A micro servo at the shoulder of a small robot arm moves the elbow through a push rod. This part turns the servo's rotation into the rod's movement.

Datum: the servo's shaft axis.
- A plastic horn bears on one face. Its 7 mm hub passes through this part, and its arm has 1 mm holes every 2 mm from 5.5 to 13.5 mm out. One 1.7 mm tapping screw, 9.5 mm out, holds it.
- The rod's M2.5 pivot is 33 mm from the axis, in line with the horn's arm.
- The rod comes as close as 25° to the line of this part.
- The servo holds 0.05 N·m and stalls at 0.2 N·m.
- Fitted on its servo, it passes through a window 12.6 mm high.
- Indoor use; 2,000 a year.

Everything acts in one plane, so a flat strip does the job: 1 mm 5052 aluminium, laser-cut, tumbled and anodised.

With the rod at 25°, a stalled servo loads it with 0.2 / (0.033 x sin 25°) = 14 N. At the horn's screw, the strip sees 6.1 N across it at a 23.5 mm lever, which is 14 MPa in a section 8 mm wide with a 2 mm hole. The pull along it adds about 2 MPa. That is far below what the alloy bears.

Round the hub the end grows to 10 mm across. It leaves 1.4 mm of metal outside the 7.2 mm hole and still passes the 12.6 mm window. Two 2 mm holes lie over the horn's arm, at 9.5 and 13.5 mm; the screw uses the first. The rod's hole is 2.7 mm.

The model, in CadQuery:

```python
"""Crank."""

import cadquery as cq

SHEET = 1  # thickness of the strip
M25_HOLE = 2.7
HORN_TIP_X = 13.5
HORN_SCREW_X = 9.5
HORN_SCREW_HOLE = 2
HORN_EYE_D, HORN_BOSS_D = 7.2, 10  # hole for the hub, and the link's end round it
LINK_W = 8
TAIL = 33  # from the servo's axis to the rod's pivot


def strip(x0, x1, width=LINK_W):
    """A strip along x with round ends about x0 and x1."""
    return (
        cq.Workplane("XY")
        .center((x0 + x1) / 2, 0)
        .slot2D(x1 - x0 + width, width)
        .extrude(SHEET)
    )


def horn_holes():
    """The eye for a horn's hub, and two holes along its arm."""
    return (
        cq.Workplane("XY")
        .circle(HORN_EYE_D / 2)
        .pushPoints([(HORN_SCREW_X, 0), (HORN_TIP_X, 0)])
        .circle(HORN_SCREW_HOLE / 2)
        .extrude(SHEET)
    )


crank = (
    strip(0, TAIL)
    .union(cq.Workplane("XY").circle(HORN_BOSS_D / 2).extrude(SHEET))
    .cut(horn_holes())
    .cut(cq.Workplane("XY").center(TAIL, 0).circle(M25_HOLE / 2).extrude(SHEET))
)

result = crank
```
